Inside a narrow hood, a camera looks straight down at a bar. It hangs from the wall of a sheet tower.

Datum: the tower wall's face, on the hood's centreline, at the height of the camera's top; x away from the wall.

- Wall: 2 mm steel with two 5.5 mm holes at y = ±18, z = 32. Screws come from the far side.
- Camera: 50 × 50 body, top at z = 0, axis at x = 130. It has two M4 threads in its top at y = ±15, and weighs 0.42 kg.
- The hood's side walls are at y = ±93 and its front wall at x = 188.
- Camera and support are taken out and refitted together; the aim is then checked on the image.
- Unpainted parts are preferred near the lens.
- Yearly need: 12.

The camera's top and the wall are square to each other, so one folded angle joins them. It is laser cut from 3 mm stainless 304, which needs no coating that could flake near a lens.

The arm is 60 wide and 155 long. It covers the camera's whole 50 mm top, which seats it square, and stays 33 mm short of the hood's front. Two 4.5 mm holes at x = 130 take the M4 screws.

The upright is 48 high. Its screws come from behind the wall, so the threads must sit in this part: two 7 mm holes for M5 rivet nuts at z = 32.

The camera's 4.1 N at 130 mm gives 0.54 N m, 6 MPa in the arm, and a sag of about 0.1 mm. That sag is constant, so it does not disturb the aim.

The model, in CadQuery:

```python
"""Camera bracket."""

import cadquery as cq

CLEAR = {3: 3.4, 4: 4.5, 5: 5.5, 6: 6.6, 8: 9, 10: 11, 12: 13.5, 16: 17.5}  # ISO 273 medium
RIVET_NUT = {5: (7, 10, 5.5), 6: (9, 11, 6.5), 8: (11, 13, 8)}  # hole, length as set, thread; they take the screws in sheet and tube walls


def both(size):
    return (-size, size)


POCKET_R = 400
TOWER_X = (530, 690)
CAMERA_REACH = TOWER_X[0] - POCKET_R
LENGTH = CAMERA_REACH + 25
T, R = 3, 3  # sheet, and the inside radius of its bend

bracket = (
    cq.Workplane("XZ")
    .polyline([(0, 48), (0, 0), (LENGTH, 0), (LENGTH, T), (T, T), (T, 48)])
    .close()
    .extrude(30, both=True)
    .edges(cq.selectors.NearestToPointSelector((T, 0, T)))
    .fillet(R)
    .edges(cq.selectors.NearestToPointSelector((0, 0, 0)))
    .fillet(R + T)
)

nut_holes = (
    cq.Workplane("YZ")
    .pushPoints([(y, 32) for y in both(18)])
    .circle(RIVET_NUT[5][0] / 2)
    .extrude(T)
)
camera_holes = (
    cq.Workplane("XY")
    .pushPoints([(CAMERA_REACH, y) for y in both(15)])
    .circle(CLEAR[4] / 2)
    .extrude(T)
)

result = bracket.cut(nut_holes).cut(camera_holes)
```
